A folding handle lifts one end of a generator. Each of its two arms turns in one of these parts, welded to a vertical frame post 30 mm in diameter.

Positions are taken from the pivot axis, which lies 24 mm outside the post's outer face.

- The arm is a 30 mm tube. Its end reaches past the pivot and sweeps a circle of 20 mm radius.
- The pivot is an M8 bolt. Sleeve and nut fill 37.5 mm along it, from 27.5 mm inboard of the post's centre to 10 mm outboard.
- A stop pin, 10 mm in diameter, lies 30.5 mm further out and 28 mm higher; the part holds both its ends.
- Lifting puts 165 N on each arm, 398 mm out from the pivot: 1.8 kN on the pin and 1.7 kN on the bolt. Kerbs add shocks.
- 80,000 a year, outdoors.

Pin and bolt both want support at each end, so the bracket is a channel with its back on the post and a cheek on either side of the arm. The cheeks stand 37.5 mm apart, which lets the bolt clamp sleeve and nut without bending them.

It is S355, 3.42 mm thick, from a progressive die. The back leaves 20.6 mm to the pivot, so the arm's end just clears it. The bracket is 50 mm tall. At the pivot hole the two cheeks carry 165 × 398 = 66 N·m, which gives about 31 MPa; the rest is reserve for shocks.

The cheeks reach 65 mm from the post. That leaves about 5 mm of metal round the 10.2 mm pin holes. Their outer corners are rounded to 8 mm, since they stick out at knee height. The bolt holes are 8.5 mm.

CAD program (CadQuery, mm):

```python
"""Handle bracket.

The origin is the middle of its back, level with the post's outer face and 8.75 mm inboard of the post's centre; X points up and Z out from the post.
The pivot axis, from which the brief measures, lies at X = -13, Z = 24.
"""

import cadquery as cq

TUBE_D = 30
BRACKET_T, BRACKET_R = 3.42, 3.5
CLEVIS_W = 50
CLEVIS_L = 65
PIVOT, STOP, STOP_D = (-13, 24), (15, 54.5), 10  # on its cheeks: up, and out from the post
SLEEVE_BORE = 8.5
PIVOT_L = 31
PIVOT_NUT = (14, 6.5)
CLEVIS_GAP = PIVOT_L + PIVOT_NUT[1]


def pierce(d, at):
    return cq.Workplane("XZ").pushPoints([at]).circle(d / 2).extrude(TUBE_D, both=True)


def channel(gap, height, width):
    inside = (
        cq.Workplane("XY", origin=(0, 0, BRACKET_T))
        .box(width, gap, height, centered=(True, True, False))
        .edges("|X and <Z")
        .fillet(BRACKET_R)
    )
    return (
        cq.Workplane("XY")
        .box(width, gap + 2 * BRACKET_T, height, centered=(True, True, False))
        .edges("|X and <Z")
        .fillet(BRACKET_R + BRACKET_T)
        .cut(inside)
    )


bracket = (
    channel(CLEVIS_GAP, CLEVIS_L, CLEVIS_W)
    .edges("|Y and >Z")
    .fillet(8)
    .cut(pierce(STOP_D + 0.2, STOP))
    .cut(pierce(SLEEVE_BORE, PIVOT))
)

result = bracket
```
